Coolant mist must stay away from the encoder and circuit board at the back of a servo motor, to IP65 and at up to 110 °C, under a removable enclosure that also carries the signal socket; 3000 a year. Its datum is the flat joint face on the motor's rear shield, from which a 100 mm diameter deck rises 12 mm, its top edge bevelled 0.8 mm inward over the last 2 mm, with four M5 threads on a 122 mm circle around it. A 70 mm square board with 6 mm corners lies 47 mm above the datum, and its looped cable reaches 69 mm; the socket sits on the axis, facing away, with a 28 mm square flange, M3 screws on a 22.6 mm square that reach 4 mm into their seat, and a 19 mm body that goes 5.2 mm in.

A closed cup with a screw rim draws straight out of a die, so I cast it in A380 and turn only the joint face, pilot and O-ring seat. The walls and the end are about 3 mm thick.

Board and cable settle the inside. The board's corners reach 47 mm from the axis, where the cup leaves about 1.5 mm, and the end wall starts at 71 mm, just above the cable loop.

The pilot is bored to 100.1 mm and centres on the deck. A step at its mouth, 1.2 mm high, squeezes a 1.5 mm O-ring in the corner between deck and joint face. The 4 mm rim takes the M5 screws.

A raised square seat brings the end to 79 mm. That makes 8 mm of metal under the socket's screws, so their holes, about 6.5 mm deep with the drill point, stay blind and need no sealing.

The part in build123d (millimetres):

```python
"""Feedback cover."""

from math import cos, dist, radians, sin, tan
from build123d import *

PITCH = {3: 0.5, 4: 0.7, 5: 0.8, 8: 1.25, 10: 1.5}
TAP_DRILL = {3: 2.5, 4: 3.3, 5: 4.2, 8: 6.8, 10: 8.5}
CLEARANCE = {3: 3.4, 4: 4.5, 5: 5.5, 8: 9}
DRILL_POINT = 118
STOCK = 0.5  # on the machined faces of die castings
CORE_DRAFT = 3
SHIELD_T = 12
DECK_D = 100
DECK = 24
COVER_D = 138
COVER_RIM = 4
COVER_PCD = 122
COVER_L = 79
COVER_BORE = DECK_D + 0.1
COVER_TOP, COVER_ROOM, COVER_PILOT = COVER_L - 5, COVER_L - 8, DECK - SHIELD_T
COVER_GLAND_D = 104.2
COVER_GLAND = 1.2
COVER_SEAT = 6
COVER_CAST = [(49.6, -STOCK), (COVER_D / 2, -STOCK), (68.8, COVER_RIM, 1), (53, COVER_RIM, 1.5), (51.3, COVER_TOP, 6), (0, COVER_TOP),
              (0, COVER_ROOM), (48.1, COVER_ROOM, 3)]
COVER_CONTOUR = [(COVER_GLAND_D / 2, 0), (COVER_GLAND_D / 2, COVER_GLAND), (COVER_BORE / 2 + 0.3, COVER_GLAND), (COVER_BORE / 2, COVER_GLAND + 0.7),
                 (COVER_BORE / 2, COVER_PILOT), (48.5, COVER_PILOT)]
SIGNAL_SOCKET = dict(flange=28, screws=22.6, body=19, depth=6, barrel=23, length=22)  # M23 x 1
SOCKET_DEPTH = 4.8


def outline(points, plane=Plane.XY):
    """A closed sketch through (u, v) or (u, v, corner radius)."""
    with BuildSketch() as sketch:
        with BuildLine():
            Polyline([p[:2] for p in points], close=True)
        make_face()
        for radius in sorted({p[2] for p in points if len(p) == 3}):
            corners = [p[:2] for p in points if p[2:] == (radius,)]
            fillet([v for v in sketch.vertices() if any(dist(c, (v.X, v.Y)) < 0.001 for c in corners)], radius)
    return plane * sketch.sketch


def section(points):
    """Half of a round piece's section, to revolve about Z."""
    return outline(points, Plane.XZ)


def bored(contour):
    """The section between a bore's contour and the axis."""
    return section([*contour, (0, contour[-1][1]), (0, contour[0][1])])


def drilled_depth(d, depth):
    """How deep the tap drill goes for a thread of that depth."""
    return depth + 2 * PITCH[d]


def tapped(d, depth):
    """A blind tapped hole down from z = 0."""
    r, floor = TAP_DRILL[d] / 2, drilled_depth(d, depth)
    with BuildPart() as hole:
        revolve(section([(0, 0), (d / 2, 0), (d / 2, -depth), (r, -depth), (r, -floor), (0, -floor - r / tan(radians(DRILL_POINT / 2)))]), Axis.Z)
    return hole.part


def bolt_circle(pcd, count=4, start=45):
    """Points on a pitch circle."""
    angles = [radians(start + 360 * k / count) for k in range(count)]
    return [(pcd / 2 * cos(a), pcd / 2 * sin(a)) for a in angles]


def square(pitch):
    """The corners of a square hole pattern."""
    return [(i * pitch / 2, j * pitch / 2) for i, j in ((1, 1), (-1, 1), (-1, -1), (1, -1))]


def cover_casting():
    """The feedback cover as it leaves the die"""
    seat = SIGNAL_SOCKET["flange"] + 4
    with BuildPart() as casting:
        revolve(section(COVER_CAST), Axis.Z)
        with BuildSketch(Plane.XY.offset(COVER_L - COVER_SEAT)):
            RectangleRounded(seat, seat, 4)
        extrude(amount=COVER_SEAT, taper=5)
        fillet(casting.edges(Select.LAST).group_by(Axis.Z)[0], 1)
        with BuildSketch(Plane.XY.offset(COVER_L).reverse()):
            Circle(SIGNAL_SOCKET["body"] / 2 + 0.6)
        extrude(amount=10, taper=CORE_DRAFT, mode=Mode.SUBTRACT)
        with BuildSketch(Plane.XY.offset(COVER_RIM).reverse()):
            with Locations(bolt_circle(COVER_PCD)):
                Circle(CLEARANCE[5] / 2 + 0.2)
        extrude(amount=COVER_RIM + STOCK, taper=CORE_DRAFT, mode=Mode.SUBTRACT)
    return casting.part


with BuildPart() as cover:
    add(cover_casting())
    split(bisect_by=Plane.XY, keep=Keep.TOP)
    revolve(bored(COVER_CONTOUR), Axis.Z, mode=Mode.SUBTRACT)
    with Locations((0, 0, COVER_L)), Locations(square(SIGNAL_SOCKET["screws"])):
        add(tapped(3, SOCKET_DEPTH), mode=Mode.SUBTRACT)

result = cover.part
```
